This part anchors the front end of a long drive belt on a quilting machine. The belt's idler hangs on an M10 bolt, and the part holds that bolt between two nuts, so that turning them sets the tension.

It mounts on the front face of a steel cross member, a 127 mm square tube with 9.5 mm corner radii. Take the tube's top as datum: the bolt's axis lies 49.2 mm above it, square to the front face. The idler sits behind the part, over the tube, and pulls to the rear. The pull is 1,100 N at rest and up to 1,700 N when the machine brakes hard. The room is dry and dusty. We need 400 a year.

The bolt pulls well above the tube, so this is a short cantilever. I laser-cut it from 6.35 mm S235 plate and weld it to the tube's face. It needs no fold.

The tube's flat face ends 9.5 mm below its top, so the lever is 58.7 mm and the moment 1,700 × 58.7 = 100 N m. At 92 mm wide the plate has a section modulus of 92 × 6.35² / 6 = 618 mm³, which gives 161 N/mm² against a yield of 235. A 60 mm strip would reach 247 and bend.

The plate is 102 mm high. Its lowest 27 mm overlap the tube, but only 17 mm of that lies on the flat face. The weld runs up both sides there and along the whole lower edge, which keeps the plate's foot from lifting off the tube. The hole is 11 mm, a clearance for M10, since the nuts do the holding. The corners are rounded to 6 mm.

CAD program (FreeCAD, mm):

```python
"""Tension tab. The origin is on the bolt's axis, 49.2 above the tube's top, in the face that lies on the tube; y is up, z to the front."""

import FreeCAD as App
import Part
from FreeCAD import Vector

CLEAR = {3: 3.4, 4: 4.5, 5: 5.5, 6: 6.6, 8: 9, 10: 11, 12: 13.5}
PLATE_6 = 6.35

tab = Part.makeBox(92, 26 + 76, PLATE_6, Vector(-92 / 2, -76, 0))
corners = [e for e in tab.Edges if e.BoundBox.ZLength > PLATE_6 / 2]
tab = tab.makeFillet(6, corners)
tab = tab.cut(Part.makeCylinder(CLEAR[10] / 2, PLATE_6 + 2, Vector(0, 0, -1)))

result = tab
Part.show(result)
```
